Liquid leaves a spraying drone's HDPE tank through a 34 mm hole in the flat bottom of its sump, where the wall is 3 mm thick. A threaded outlet is needed there, from which the pumps hang. The datum is the sump's underside.

- A union nut with an M40 x 3 internal thread draws the pumps up. It engages over the lowest 14 mm.
- The sealing face is 22 mm below the sump. Its flat gasket is 29 mm inside and 36 mm outside.
- A strainer up to 27.6 mm across passes up through the outlet.
- The pumps weigh up to 1 kg and hang up to 100 mm ahead of the axis; landings double their weight.
- The circuit may reach 2.5 bar.
- The joint to the tank must stay tight for life against crop chemicals.
- We make 1,000 drones a year, with one outlet each.

HDPE again, so that the outlet can be welded to the tank with a hot plate. The piece is small and round, and 1,000 a year hardly pays for a threaded mould, so it is turned, threaded and parted off in one chucking.

A flange 50 mm across and 4 mm thick gives the weld its area. Above it a short spigot, 33.4 mm across, centres the piece in the 34 mm hole and, once welded, ends level with the tank's inner face. The weld melts away about 1 mm of height in all, and the flange's uppermost 1 mm is stock for it. Without that, the sealing face would end 21 mm below the sump instead of 22 mm, and the spigot would stand 1 mm proud inside and hold liquid back.

The bore is 29 mm, which passes the strainer with 0.7 mm to spare all round and matches the gasket's inside. The thread runs over the lowest 14 mm, with a lead-in at its end and a 36 mm undercut above for the tool.

That undercut is the weakest section. The pumps' 2 N m on landing gives 0.8 MPa there, and 2.5 bar over the gasket's area, about 254 N, adds 0.7 MPa. HDPE carries both without trouble.

The model, in FreeCAD:

```python
"""Spout. z is up, and the sump's underside lies at z = 170."""

import FreeCAD as App
import Part
from FreeCAD import Vector

TANK_WALL = 3
SUMP_Z = 170
OUTLET_Z = 148
OUTLET_D = 40
OUTLET_BORE = 29
SUMP_HOLE = 34
WELD_STOCK = 1  # on the flange; the hot-plate weld melts this height away


def turned(points):
    """Revolves a profile of (radius, height) about the z axis."""
    corners = [Vector(r, 0, z) for r, z in points]
    profile = Part.Face(Part.makePolygon([*corners, corners[0]]))
    return profile.revolve(Vector(0, 0, 0), Vector(0, 0, 1), 360)


SPOUT_OUTSIDE = [(OUTLET_D / 2 - 2, OUTLET_Z), (OUTLET_D / 2, OUTLET_Z + 2), (OUTLET_D / 2, OUTLET_Z + 14), (18, OUTLET_Z + 14), (18, SUMP_Z - 3), (25, SUMP_Z - 3), (25, SUMP_Z + WELD_STOCK),
                 (SUMP_HOLE / 2 - 0.3, SUMP_Z + WELD_STOCK), (SUMP_HOLE / 2 - 0.3, SUMP_Z + TANK_WALL)]
SPOUT_INSIDE = [(OUTLET_BORE / 2, OUTLET_Z), (OUTLET_BORE / 2, SUMP_Z + TANK_WALL)]
outside = SPOUT_OUTSIDE
inside = SPOUT_INSIDE

part = turned([*outside, *inside[::-1]])

result = part
Part.show(result)
```
